This pin carries a chain sheave at the top of a lift mast.

- Datum: the outer face of the cheek nearer the mast's middle.
- Two cheeks, 12 mm thick and 45 mm apart, with 25 mm bores reamed in line.
- Between them a 40 mm wide sheave turns on two 25 x 62 x 17 ball bearings, one at each end.
- Load: 14.8 kN from both runs of the chain; twice that if the other chain goes slack.
- The pin must stay put in service, yet draw out toward the mast's middle when bearings are changed.
- On one mast side a cable pulley, 44 mm wide, runs in line with the pin. Its centre lies 31.5 mm outside the datum face, and it turns on a shoulder screw with a 45 mm shoulder and an M10 x 16 thread. Both sides use the same pin.
- 600 a year.

Each cheek takes 7.4 kN, and the bearing beside it pushes 17 mm further in. That bends the pin with 126 N m, or 82 MPa at 25 mm diameter, and 164 MPa if one chain carries everything. Quenched and tempered 42CrMo4 has ample reserve, and turning is the natural process for a plain pin.

It is turned to 24.97 mm, a close sliding fit in bearings and cheeks, with a 1 mm lead-in at each end. A 5 mm cross hole in the middle of the far cheek takes a spring pin, which stops it from turning and creeping.

The near end stands 9 mm proud. With half of the 45 mm shoulder, that puts the pulley's centre at 31.5 mm. The M10 thread in this end holds the pulley's screw on one side, and takes a puller on either when the pin has to come out.

The model, in build123d:

```python
"""Sheave pin."""

from math import radians, sin, tan
from build123d import *

FORK_GAP = 45
SHEAVE_CHEEK_T = 12
SHEAVE_PIN = 25
PIN_OUT = 9
UP = (0, 0, 1)
CUT = Mode.SUBTRACT
COARSE = {3: 0.5, 4: 0.7, 5: 0.8, 6: 1, 8: 1.25, 10: 1.5, 12: 1.75, 16: 2}


def at(point, way=UP, x=None):
    """A place whose z points along way."""
    return Plane(point, x_dir=x, z_dir=way).location


def profile(plane, points):
    """A closed outline through (a, b) or (a, b, corner radius)."""
    corners, stops = [Vector(p[0], p[1]) for p in points], []
    for k, corner in enumerate(corners):
        r = points[k][2] if len(points[k]) > 2 else 0
        back, ahead = (corners[k - 1] - corner).normalized(), (corners[(k + 1) % len(corners)] - corner).normalized()
        half = radians(back.get_angle(ahead)) / 2
        stops.append([corner + back * (r / tan(half)), corner + (back + ahead).normalized() * (r / sin(half) - r), corner + ahead * (r / tan(half))] if r else [corner])
    with BuildSketch(plane) as sketch:
        with BuildLine():
            for before, stop in zip(stops[-1:] + stops, stops):
                if (stop[0] - before[-1]).length > 1e-6:
                    Line(before[-1], stop[0])
                if len(stop) == 3:
                    ThreePointArc(*stop)
        make_face()
    return sketch.sketch


def holes(plane, d, points, depth=None):
    with Locations(plane), Locations(*points):
        Hole(d / 2, depth)


def blind_threads(m, points, way, depth, pitch=None):
    """Tapped holes, drilled three pitches deeper than the thread."""
    pitch = pitch or COARSE[m]
    core, deep = (m - pitch) / 2, depth + 3 * pitch
    hole = [(0, 0), (m / 2, 0), (m / 2, depth), (core, depth), (core, deep), (0, deep + core / tan(radians(59)))]
    for p in points:
        revolve(profile(Plane(at(p, way)) * Plane.XZ.location, hole), Axis(p, way), mode=CUT)


def spin(points, mode=Mode.ADD):
    """Revolves a half section (radius, z) about z."""
    revolve(profile(Plane.XZ, points), Axis.Z, mode=mode)


def pin(d, z0, z1, c=1):
    """Half section of a pin with a lead-in at each end."""
    return [(0, z0), (d / 2 - c, z0), (d / 2, z0 + c), (d / 2, z1 - c), (d / 2 - c, z1), (0, z1)]


grip = FORK_GAP + 2 * SHEAVE_CHEEK_T
with BuildPart() as p:
    spin(pin(SHEAVE_PIN - 0.03, -PIN_OUT, grip + 2))
    holes(Plane.YZ, 5, [(0, grip - SHEAVE_CHEEK_T / 2)])
    blind_threads(10, [(0, 0, -PIN_OUT)], UP, 19)  # takes the cable pulley's shoulder screw, or a puller

result = p.part
```
